- Gives material to drill away when a servo rotor is balanced. One at each end of the core, 10,000 a year.
- Shaft: steel seat 36.07 mm js6. The front plate sits between a collar, 44 mm across, and the core, 4 mm apart. A run-out takes up the 2.5 mm of the seat next to the collar.
- Core: 110 mm long. Magnets lie on it from 26.5 mm from the axis outward, and their ends must stay free.
- It must not lead the magnets' field from pole to pole.
- Speed up to 4,000 rpm, shaft at up to about 115 °C. The plate may not come loose or shift.

Steel would short the field at the magnets' ends, so the plate is brass. C360 also turns and drills easily, and the ring is parted off from tube.

It is 4 mm thick, which fills the space between collar and core. The outside is 52 mm: a radius of 26 stays just inside the magnets' beds at 26.5, so the magnets' ends stay free.

The bore is 36.00 mm, a press of 0.07 mm on the seat. Brass outgrows steel by about 0.03 mm on this diameter for a 95 K rise, so with JS7 on the bore even the loosest pair, 0.05 mm cold, stays tight. The front plate grips on only 1 mm of its bore, between the shaft's run-out and its own chamfer. Hot and at its loosest, 0.02 mm, that still gives about 15 MPa on 113 mm², or 1.7 kN all round, ample for a ring of under 40 g.

In the rear plate, a 5 mm hole drilled through at a radius of 22 mm removes about 0.7 g, or 15 g mm of unbalance. The collar covers the front plate out to a radius of 22 mm, so holes there are 2.5 mm at a radius of 24 mm: each removes about 0.17 g, or 4 g mm, and four side by side do the work of one at the rear. Both plates are drilled before the rear bearing and the brake's hub go on the shaft, since these would stand in the drill's way. Chamfers of 0.5 mm on all edges help the plate start on the shaft.

The part in CadQuery (millimetres):

```python
"""Balance plate."""

import cadquery as cq

LEAD_IN = 0.5
CORE_BORE, CORE_PRESS = 36, 0.07  # the punched bore carries the torque by this fit
BALANCE_D, BALANCE_T, BALANCE_PRESS = 52, 4, 0.07  # brass loses 0.03 of its grip when hot
BALANCE_BORE = CORE_BORE + CORE_PRESS - BALANCE_PRESS


def make_tube(outside, bore, long):
    return cq.Workplane("XY").circle(outside / 2).circle(bore / 2).extrude(long)


plate = make_tube(BALANCE_D, BALANCE_BORE, BALANCE_T).edges("%CIRCLE").chamfer(LEAD_IN)

result = plate
```
